This conductor takes 125 A from a meter socket's right load terminal to a plug-in breaker, and its lower end is the stab that the breaker clips onto. A mirrored partner serves the other pole; 20,000 of each a year.

Datum: the terminal's flat underside as height 0, the box's centre line, and the inner back for depth; mm. The terminal covers x 24.5 to 48.5, depth 44.5 to 66.5. Two M4 screws come up through your part into its threads at x 36.5, depth 50.25 and 60.75.

The stab is 2.5 thick, centred on x 12.7, lies at depth 14 to 34 and ends at height -79. From -60.5 to -62.5 it passes a slotted insulating sheet, 3.2 x 21, so it must be straight there. Keep 12.7 from the back and 19 from the partner.

The stab fixes the thickness: with 2.5 mm copper throughout, one flat blank serves. At 20 mm wide the stab carries 125 / 50 = 2.5 A/mm², and the upper part is 22 mm wide.

The bar has to move inward and also back toward the wall. The inward move is made by two bends, 62° and 28°, with inside radii of 2.5 mm. The backward move is cut into the blank as a doglegged slope, so all bends lie about one direction. The left and right bars use the same blank, bent opposite ways, and the doglegs nest in the strip.

The slope, with its fillet, ends at height -60.4, just above the insulating sheet, so only the straight stab passes through the slot. Its corners are rounded by 2.5 mm to lead into slot and breaker. The screw holes are 4.5 mm. Tin plating protects the lap and the stab.

The part in build123d (millimetres):

```python
"""Right bar.

x counts from the box's centre line, y up from the bottom of the box, z forward from the outside of its back.
The terminal's underside, the brief's height 0, is at y 263, and the inner back is at z 1.5.
"""

from build123d import *

SHEET = 1.5  # thickness of the box's back
CLEAR = {4: 4.5, 5: 5.5}
LIVE_GAP = 14
SOCKET_HEIGHT, JAW_X, JAW_Y = 319, 73 / 2, 76 / 2
STRAP_DROP = 18
BAR_T, BAR_W, BAR_FRONT, BAR_END_X, BAR_BEND_X = 2.5, 22, 68, 45, 22.5
BAR_TOP = SOCKET_HEIGHT - JAW_Y - STRAP_DROP
BAR_KNEE, BAR_SHOULDER, BAR_SLOPE, STAB_END = 243, 225, 21, 184
BAR_SCREW_DEPTHS = [BAR_FRONT - BAR_W / 2 + d for d in (-5.25, 5.25)]
STAB_X, STAB_W = 25.4 / 2, 20  # two-pole plug-in breaker, 1 inch a pole and 3 inches long
STAB_BACK = SHEET + LIVE_GAP

top, back, stab_front = BAR_TOP - BAR_T / 2, BAR_FRONT - BAR_W, STAB_BACK + STAB_W
crook = BAR_KNEE - 2 * BAR_T
with BuildPart() as bar:
    with BuildSketch():
        with BuildLine():
            FilletPolyline((BAR_END_X, top), (BAR_BEND_X, top), (STAB_X, BAR_KNEE), (STAB_X, STAB_END), radius=1.5 * BAR_T)
        trace(line_width=BAR_T)
    extrude(amount=BAR_FRONT, dir=(0, 0, 1))
    with BuildSketch(Plane.YZ) as side:  # the bar steps back to the breaker's clips
        Polygon((BAR_TOP, back), (BAR_TOP, BAR_FRONT), (BAR_SHOULDER, BAR_FRONT), (BAR_SHOULDER - BAR_SLOPE, stab_front),
                (STAB_END, stab_front), (STAB_END, STAB_BACK), (crook - BAR_SLOPE, STAB_BACK), (crook, back), align=None)
        fillet(side.vertices().sort_by(Axis.X)[:-2], BAR_T)
    extrude(amount=BAR_END_X, mode=Mode.INTERSECT)
    with Locations(*[Location((JAW_X, top, d), (90, 0, 0)) for d in BAR_SCREW_DEPTHS]):
        Hole(CLEAR[4] / 2, BAR_T)

result = bar.part
```
